Opening the lid of a heated shaker must cut the heat at once. A sprung rod beside the chamber follows the lid and works a microswitch deep in the base. Heights are from the underside of the lower guide.

- Guides: 5.3 mm holes at 0 to 1.5 mm and at 119 to 120.5 mm.
- Between them is the deck, underside at 24 mm, with a 6.6 mm hole. It stops the rod's rise after 11.5 mm.
- The rod carries a cap, 6.5 mm high with a 4.9 mm bore 3.3 mm deep. The shut lid holds the cap's top at 127.5 mm.
- A spring of 5.8 mm bore stands on the lower guide and lifts the rod with 1 to 4 N.
- Switch: its pin points at the rod from the side, 3.2 mm below the datum. Free, it ends 1.6 mm from the rod's axis; it must be pushed back by 0.9 mm with the lid shut and be free within 4° of opening, 154 mm from the hinge.
- The capped rod goes in from above.
- Spilt liquid and ethanol may run down it.
- 600 a year.

Liquid can follow the rod down, so it is stainless steel, turned from 303. It is 5 mm in diameter, which gives 0.3 mm of play in the guides, and 135.8 mm long, from inside the cap to 11.5 mm below the lower guide.

With the lid shut, the rod's full diameter stands beside the switch's pin and holds it back by 0.9 mm. The lower end tapers to 2.4 mm over 4 mm. As the rod rises, the taper lets the pin out, and at the top the rod has left it altogether. Four degrees of lid lift the rod by 154 x sin 4° = 10.7 mm, which is enough. On the way down the thin tip passes the free pin with 0.4 mm to spare, and the slope pushes it back gently.

A collar for spring and stop would not pass the upper guide. Instead a groove, 4 mm in diameter and 0.75 mm wide, lies 23.3 mm from the tip and takes a clip fitted from below.

The model, in CadQuery:

```python
"""Plunger. z = 0 is its tip, which lies 11.5 mm below the brief's datum with the lid shut.

The heights among the constants count from the bench; the datum is BRACKET_Z.
"""

import cadquery as cq

EDGE = 0.5
T = 1.5
DECK_Z = 94.5
DECK_UNDER = DECK_Z - T
PANEL_Z = 196.5
PLUNGER_D = 5
PLUNGER_TRAVEL = 11.5
CAP_H = 6.5
CAP_DEEP = 3.3
BRACKET_Z = 69
PLUNGER_Z = BRACKET_Z - PLUNGER_TRAVEL
PLUNGER_L = PANEL_Z - CAP_H + CAP_DEEP - PLUNGER_Z
TIP_D, TIP_L, E_GROOVE, E_CLIP_T, E_GROOVE_W = 2.4, 4, 4, 0.7, 0.75  # cam and DIN 6799 groove
E_CLIP_Z = DECK_UNDER - PLUNGER_TRAVEL - E_CLIP_T


def ring(d, bore, h, z):
    return cq.Workplane("XY", origin=(0, 0, z)).circle(d / 2).circle(bore / 2).extrude(h)


plunger = (
    cq.Workplane("XZ")
    .polyline([
        (0, 0),
        (TIP_D / 2, 0),
        (PLUNGER_D / 2, TIP_L),
        (PLUNGER_D / 2, PLUNGER_L),
        (0, PLUNGER_L),
    ])
    .close()
    .revolve(360, (0, 0, 0), (0, 1, 0))
    .faces(">Z")
    .edges()
    .chamfer(EDGE)
    .cut(ring(PLUNGER_D + 1, E_GROOVE, E_GROOVE_W, E_CLIP_Z - PLUNGER_Z))
)

result = plunger
```
